Drivers drag our generator set across yards by a shackle, so the skid's four corners need an edging that rides over stones and kerbs. Heights count from the floor, lengths from the outer face of the skid's end plate.

The side rail has an upright web, 5 mm thick. Its front edge stands 48 mm ahead of the end plate from 283 mm height down to 111, turns there with a radius of 8 mm, and slopes back at 45° to the rail's foot. This foot lies on the floor, starts 63 mm behind the end plate's face and reaches 67 mm outward from the web's inner face. Above 283 mm the end plate covers the same 67 mm.

Full of fuel, the set weighs 33,000 N. With one end on a kerb, two corners share half of that: 33,000 / 4 = 8,250 N each. The truck leaves 300 mm ahead of the end plate. We build 300 sets a year, so 1,200 pieces.

The web's bare 5 mm edge would dig into soft ground. I cover it with a strap 70 mm wide and 6 mm thick, which also spans the 67 mm foot. It is laser cut from S235, bent, and welded to the rail and the end plate.

The lower leg follows the web's 45° slope and comes down to the floor just ahead of the foot, so the end climbs an obstacle instead of butting against it. The lower bend has an inside radius of 8 mm, like the web's corner, and the strap lies close there.

At the front the strap rises to 358 mm, which is 75 mm above the web's front edge. There it turns back 54 mm to the end plate with an inside radius of 22 mm. Without that return its upper end would stand free.

The web supports the strap near one edge only, and about 62 mm reach outward beyond it. Whether it takes 8,250 N there without bending has to be tested.

The part in FreeCAD (millimetres):

```python
"""Bumper strap."""

import math
import FreeCAD as App
import Part
from FreeCAD import Vector

RAMP, BUMPER, BUMPER_TOP, STRAP_T, STRAP_W = 55, 54, 358, 6, 70

lean = STRAP_T / math.sqrt(2)  # thickness of the sloping leg, along x and along z
bend = STRAP_T * math.tan(math.radians(22.5))  # rise of the inner corner at the 45 degree bend

# Corners (x, z) of the strap seen on edge
face = [(0, BUMPER_TOP), (-BUMPER, BUMPER_TOP), (-BUMPER, RAMP + BUMPER), (RAMP, 0)]
back = [
    (0, BUMPER_TOP - STRAP_T),
    (-BUMPER + STRAP_T, BUMPER_TOP - STRAP_T),
    (-BUMPER + STRAP_T, RAMP + BUMPER + bend),
    (RAMP + lean, lean),
]

points = [Vector(x, -STRAP_W / 2, z) for x, z in face + back[::-1]]
profile = Part.Face(Part.makePolygon(points + [points[0]]))
strap = profile.extrude(Vector(0, STRAP_W, 0))

# Inside radii of 22 at the top bend and 8 at the ramp bend
for (x, z), radius in (
    (face[1], 22 + STRAP_T),
    (back[1], 22),
    (face[2], 8 + STRAP_T),
    (back[2], 8),
):
    edges = [e for e in strap.Edges if e.CenterOfMass.distanceToPoint(Vector(x, 0, z)) < 1e-3]
    strap = strap.makeFillet(radius, edges)

result = strap
Part.show(result)
```
